Base of an optical encoder on a warm motor housing; 3,000 a year. Datum: the housing's rear face and shaft axis, x toward the cable.

- Housing: 16 mm bore; 4-40 threads on a 46 mm circle at 106 and 286 degrees.
- Shaft 6.33 mm; inside the housing its 7.9 mm thread ends 1.1 mm below the rear face, and the nut that turns with it, 12.7 mm across flats, ends 2.2 mm below. A lip seal, 12.7 x 3.2 mm, must keep brush dust out.
- Code disc: 25.4 mm across, underside at 12.2 mm, fitted before the board.
- Board: 47 mm across, underside at 6 mm, slides in from -x. Holes at radius 19.8: ±150 degrees for its own 2.2 mm tapping screws, ±90 for the cover's. The read head's two 1.5 mm pegs, at x -10 and -16, reach 1.6 mm below it and must land exactly.
- Cover: 53.4 mm outside, 51.2 inside, rim at 4 mm; its screw wells pass close to the disc.
- Cable: 6.4 mm grommet groove at height 8.3; wires bundled to 2.8 mm. Users pull it.

So many small features in one piece call for moulding; glass-filled PBT keeps its shape on a warm motor.

The floor is 2 mm thick. A pilot of 15.85 mm enters the housing's bore, and six crush ribs take up its play, so the base centres on the shaft. The seal presses into a 12.55 mm seat.

Four posts carry the board at 6 mm, with 1.8 mm holes for tapping screws. Between them two rails form a channel 1.52 mm wide. The read head's pegs slide along it to a round stop at x -10, which places the head without adjustment.

Three lips rise 7.5 mm above the rim and centre the cover before its wells come down beside the disc. Toward -x the lips are only 1.4 mm high, so the board passes over them.

At the cable a saddle closes the cover's notch under the grommet. A bridge with a 2.1 mm opening takes a cable tie against pulling, and a wall 1 mm outside the disc keeps the wires off it.

CAD program (CadQuery, mm):

```python
"""Encoder base."""

import math
import cadquery as cq

SLIP = 0.02
PRESS = 0.03
MOULDED_PLAY, LEAD_IN, EDGE = 0.15, 0.5, 0.3
ROOT_R = 0.6
CENTRE_HOLE = 16
RIB_ANGLE = 40
MOULD_DRAFT = 0.6
ENCODER_D = 53.4
ENCODER_ANGLE = 34
BASE_H = 4
COVER_DRAFT = 1
BASE_FLOOR, COVER_WALL, BASE_HOLE, BASE_PILOT_L = 2, 1.1, 9, 1.5
CRUSH_RIBS, CRUSH_RIB_D = 6, 1  # they take up the pilot's play
SEAL_D = 12.7
SEAL_W = 3.2
SEAL_AT = -0.3
SEAL_GRIP = 0.15
LIP_H, LIP_T, LIP_PLAY, LIP_SPANS = 7.5, 1.4, 0.5, ((15, 95), (-65, -15), (-95, -83))  # they centre the cover before its wells come down to the disc
LOW_LIP_H, LOW_LIP_SPANS = 1.4, ((125, 145), (-145, -125))  # the board slides in over these
ENCODER_CIRCLE = 46
BASE_SCREW_HOLE = 3.1
BASE_SCREW_ANGLE = 180 - RIB_ANGLE - ENCODER_ANGLE
PRY_ANGLE, PRY_W, PRY_H, SADDLE_H = -50, 2, 1.5, 2
POST_R, POST_D, POST_HOLE, BOARD_ANGLE, COVER_ANGLE = 19.8, 4.6, 1.8, 150, 90
BOARD_AT = 6
DISC_D = 25.4
READ_HEAD_X = -13
DATUM_D = 1.5
DATUM_PITCH = 6
DATUM_OUT = 1.6
RAIL_T = 1.5
GUARD_GAP, GUARD_T, GUARD_W, GUARD_H = 1, 1.2, 10, 14  # a wall between the wires and the disc
GROMMET_GROOVE_D = 6.4
GROMMET_AT = 8.3
WIRE_D = 1
BUNDLE_R = 0.9
TIE_X = 21.3
TIE_W = 1.8
EYE_T = 1.2
BUNDLE_D = 2 * BUNDLE_R + WIRE_D


def slope(degrees):
    return math.tan(math.radians(degrees))


def polar(r, degrees):
    return r * math.cos(math.radians(degrees)), r * math.sin(math.radians(degrees))


def turned(points):
    """A round piece from its half section through (radius, z) points."""
    return cq.Workplane("XZ").polyline(points).close().revolve(360, (0, 0, 0), (0, 1, 0))


def drafted_block(x, length, width, z0, z1, draft):
    """A block of the given size at its top z1, which grows by the draft on its way down to z0."""
    grow = 2 * slope(draft) * (z1 - z0)
    return cq.Workplane("XY", origin=(x, 0, z0)).rect(length + grow, width + grow).extrude(z1 - z0, taper=draft)


ENCODER_INSIDE = ENCODER_D / 2 - COVER_WALL
BOARD_SCREWS = [polar(POST_R, side * BOARD_ANGLE) for side in (1, -1)]
COVER_SCREWS = [polar(POST_R, side * COVER_ANGLE) for side in (1, -1)]
BASE_SCREWS = [polar(side * ENCODER_CIRCLE / 2, BASE_SCREW_ANGLE) for side in (1, -1)]
DATUMS = [(READ_HEAD_X + side * DATUM_PITCH / 2, 0) for side in (1, -1)]
EYE_TOP, EYE_OPENING = GROMMET_AT - BUNDLE_D / 2, TIE_W + 2 * MOULDED_PLAY


def cover_lip(start, end, height):
    """Stands inside the base's rim between two angles, and leans away from the cover toward its lead-in."""
    r, top, lean = ENCODER_INSIDE - LIP_PLAY / 2, BASE_H + height, slope(COVER_DRAFT + MOULD_DRAFT) * height
    outline = [(r - LIP_T, BASE_FLOOR), (r + LEAD_IN, BASE_FLOOR), (r + LEAD_IN, BASE_H), (r, BASE_H), (r - lean, top - 1), (r - lean - LEAD_IN, top), (r - LIP_T + slope(MOULD_DRAFT) * top, top)]
    span = [(0, 0)] + [polar(ENCODER_D, start + (end - start) * k / 2) for k in range(3)]
    # moving the wedge's point back drafts both of its sides
    back = slope(MOULD_DRAFT) * top / math.sin(math.radians((end - start) / 2))
    dx, dy = polar(-back, (start + end) / 2)
    wedge = (
        cq.Workplane("XY")
        .polyline([(x + dx, y + dy) for x, y in span]).close()
        .workplane(offset=top)
        .polyline(span).close()
        .loft(ruled=True)
    )
    return turned(outline).intersect(wedge)


def head_rails():
    """A channel for the read head's pegs, flared at its mouth, whose round end is their stop."""
    stop, mouth, half = DATUMS[0][0], DATUMS[1][0] - DATUM_D, (DATUM_D + SLIP) / 2
    grow = slope(COVER_DRAFT) * (BOARD_AT - BASE_FLOOR)
    side, end = half + RAIL_T + grow, mouth - 1 - grow
    block = (
        cq.Workplane("XY", origin=(0, 0, BASE_FLOOR))
        .moveTo(stop, -side)
        .threePointArc((stop + side, 0), (stop, side))
        .lineTo(end, side)
        .lineTo(end, -side)
        .close()
        .extrude(BOARD_AT - BASE_FLOOR, taper=COVER_DRAFT)
    )
    channel = (
        cq.Workplane("XY", origin=(0, 0, BOARD_AT))
        .moveTo(stop, -half)
        .threePointArc((stop + half, 0), (stop, half))
        .lineTo(mouth, half)
        .lineTo(mouth - 2, half + 1)
        .lineTo(mouth - 2, -half - 1)
        .lineTo(mouth, -half)
        .close()
        .extrude(-DATUM_OUT - LEAD_IN)
    )
    return block.cut(channel)


def eye_window():
    """The room for the cable tie under the eye's bridge, which a blade forms through the floor."""
    return drafted_block(TIE_X, EYE_OPENING, BUNDLE_D, 0, EYE_TOP - EYE_T, 3)


r, lean, pilot = ENCODER_D / 2, slope(COVER_DRAFT) * BASE_H, (CENTRE_HOLE - MOULDED_PLAY) / 2
seat, boss = (SEAL_D - SEAL_GRIP) / 2, SEAL_AT + SEAL_W
dish = [(BASE_HOLE / 2, -BASE_PILOT_L), (pilot - EDGE, -BASE_PILOT_L), (pilot, EDGE - BASE_PILOT_L), (pilot, 0), (r + lean, 0), (r, BASE_H), (ENCODER_INSIDE + lean, BASE_H), (ENCODER_INSIDE, BASE_FLOOR),
        (pilot + EDGE, BASE_FLOOR), (pilot, boss), (seat + EDGE, boss), (seat, boss - LEAD_IN), (seat, SEAL_AT), (BASE_HOLE / 2, SEAL_AT)]

# closes the cover's notch under the grommet
saddle = (
    cq.Workplane("XY", origin=(0, 0, BASE_FLOOR))
    .circle(r - lean)
    .circle(ENCODER_INSIDE + 2 * lean)
    .extrude(BASE_H + SADDLE_H - BASE_FLOOR)
    .intersect(cq.Workplane("XY").box(ENCODER_D, GROMMET_GROOVE_D - MOULDED_PLAY, 2 * BOARD_AT, centered=(False, True, False)))
    .cut(cq.Workplane("YZ", origin=(0, 0, GROMMET_AT)).circle(GROMMET_GROOVE_D / 2).extrude(ENCODER_D))
)

guard_grow = 2 * slope(MOULD_DRAFT) * (GUARD_H - BASE_FLOOR)
guard = (
    cq.Workplane("XY", origin=(DISC_D / 2 + GUARD_GAP + GUARD_T / 2, 0, BASE_FLOOR))
    .slot2D(GUARD_W + guard_grow, GUARD_T + guard_grow, 90)
    .extrude(GUARD_H - BASE_FLOOR, taper=MOULD_DRAFT)
)
eye = drafted_block(TIE_X, EYE_OPENING + 2 * EYE_T, BUNDLE_D - MOULDED_PLAY, BASE_FLOOR, EYE_TOP, COVER_DRAFT)

crush_ribs = (
    cq.Workplane("XY", origin=(0, 0, EDGE - BASE_PILOT_L))
    .polarArray((CENTRE_HOLE + PRESS - CRUSH_RIB_D) / 2, 0, 360, CRUSH_RIBS)
    .circle(CRUSH_RIB_D / 2)
    .extrude(BASE_PILOT_L - EDGE)
)

base = turned(dish).union(crush_ribs).union(saddle)
for span in LIP_SPANS:
    base = base.union(cover_lip(*span, LIP_H))
for span in LOW_LIP_SPANS:
    base = base.union(cover_lip(*span, LOW_LIP_H))
base = base.union(head_rails()).union(guard).union(eye).cut(eye_window())

post = cq.Solid.makeCone(POST_D / 2 + slope(COVER_DRAFT) * BOARD_AT, POST_D / 2, BOARD_AT)
post_hole = cq.Solid.makeCone(POST_HOLE / 2 - 0.03, POST_HOLE / 2 + 0.03, BOARD_AT)
posts = cq.Workplane("XY").pushPoints(BOARD_SCREWS + COVER_SCREWS)
base = (
    base.union(posts.eachpoint(lambda loc: post.moved(loc)))
    .cut(posts.eachpoint(lambda loc: post_hole.moved(loc)))
)
base = (
    base.edges("%CIRCLE")
    .filter(lambda e: abs(e.Center().z - BASE_FLOOR) < SLIP and e.IsClosed() and POST_D / 2 < e.radius() < POST_D)
    .fillet(ROOT_R)
)

base = base.cut(cq.Workplane("XY").pushPoints(BASE_SCREWS).circle(BASE_SCREW_HOLE / 2).extrude(BASE_FLOOR))
base = base.cut(
    cq.Workplane("XY")
    .box(2 * COVER_WALL, PRY_W, PRY_H, centered=(False, True, False))
    .translate((ENCODER_INSIDE + EDGE, 0, BASE_H - PRY_H))
    .rotate((0, 0, 0), (0, 0, 1), PRY_ANGLE)
)

result = base
```
